An oven's cooling duct is shut by a flap that turns on a vertical 10 mm shaft through the duct's centre; design the stop on which the flap closes. The duct is a square stainless tube, 57 mm inside with 1.5 mm corner radii. The flap is 55 mm wide, 53 mm high and 1 mm thick, and when shut its front face lies 3.5 mm behind the shaft's axis. It opens by 90°: its right half swings to the rear, its left half to the front. In one of the two ducts the flap sits 0.7 mm above the duct's middle when cold and 0.5 mm below it when hot. The motor finds its zero by stalling on this stop with up to 0.16 N m. Air reaches 450 °C. 6,000 are needed a year.

The left half of the flap swings forward, so anything in front of it there would block it. The seat is therefore a C that lies only on the right, starting 7 mm from the axis and so 2 mm clear of the shaft.

It is laser-cut from 1 mm stainless 304, which stands 450 °C and welds to the duct. The outline is 56.4 mm high with 1.5 mm corners, which leaves 0.3 mm a side in the tube. A close fit of 0.02 mm a side would locate the seat for welding, but the tube's inside can vary by about 0.4 mm and the laser cut by 0.1 mm, so many seats would not go in. At 56.4 mm the largest seat, 56.5 mm, still enters the smallest tube, 56.6 mm.

The band is 4.2 mm wide. That gives the flap a lap of 3.5 mm at the side and 2.5 mm above and below, of which 1.8 mm remains when the flap sits 0.7 mm high. A seat that lies 0.3 mm below the middle leaves 1.5 mm of that; the smallest seat in the largest tube can lie 0.55 mm low, which still leaves 1.2 mm. A wider band would only choke the open duct.

The stalled motor presses with about 0.16 / 0.026 = 6 N, which is little for a strip welded along its outer edge.

The part in build123d (millimetres):

```python
"""Flap seat. A flap shuts on it; the motor is stalled against it to find its zero.

x = 0 is the shaft's axis and z = 0 the duct's middle; +x is right, +y to the rear.
y = 0 is the face on which the flap lands, 3.5 mm behind the shaft's axis.
"""

import math
from build123d import *

THIN = 1
PLATE = 1.5
DUCT = 60
FLAP_SHAFT_D = 10
FLAP_SEAT_W = 4.2
SEAT_PLAY = 0.3  # on each side, for the spread of the tube's inside and of the laser cut
WAYS = {"+x": (1, 0, 0), "-x": (-1, 0, 0), "+y": (0, 1, 0), "-y": (0, -1, 0), "+z": (0, 0, 1), "-z": (0, 0, -1)}


def about(middle, size):
    return (middle - size / 2, middle + size / 2)


def inset(span, by):
    return (span[0] + by, span[1] - by)


def poly(*points, r=0):
    face = Face(Wire.make_polygon([Vector(*p) for p in points]))
    return face.fillet_2d(r, face.vertices()) if r else face


def rect(u, v, r=0):
    return poly((u[0], v[0]), (u[1], v[0]), (u[1], v[1]), (u[0], v[1]), r=r)


def prism(axis, outline, start, end, draft=0):
    """An outline drawn across the axis (x: y, z; y: x, z; z: x, y), extruded from start to end and narrowing by the draft."""
    along = Vector(WAYS["+" + axis])
    plane = Plane(along * start, x_dir=(0, 1, 0) if axis == "x" else (1, 0, 0), z_dir=along * math.copysign(1, end - start))
    if plane.y_dir.dot(Vector(0, 1, 0) if axis == "z" else Vector(0, 0, 1)) < 0:
        outline = outline.mirror(Plane.XZ)
    outline = outline if outline.normal_at().Z > 0 else -outline
    rise = Vector(0, 0, abs(end - start))
    return plane.location * (Solid.extrude_taper(outline, rise, draft) if draft else Solid.extrude(outline, rise))


def pad(axis, outlines, start, end, draft=0, mode=Mode.ADD):
    add([prism(axis, o, start, end, draft) for o in (outlines if isinstance(outlines, list) else [outlines])], mode=mode)


def pocket(axis, outlines, start, end, draft=0):
    pad(axis, outlines, start, end, draft, Mode.SUBTRACT)


bore = about(0, DUCT - 2 * PLATE - 2 * SEAT_PLAY)
with BuildPart() as seat:
    pad("y", rect(bore, bore, 3 - PLATE), -THIN, 0)
    pocket("y", [rect(inset(bore, FLAP_SEAT_W), inset(bore, FLAP_SEAT_W), 1), rect((-DUCT, FLAP_SHAFT_D / 2 + 2), (-DUCT, DUCT))], -2, 1)

result = seat.part
```
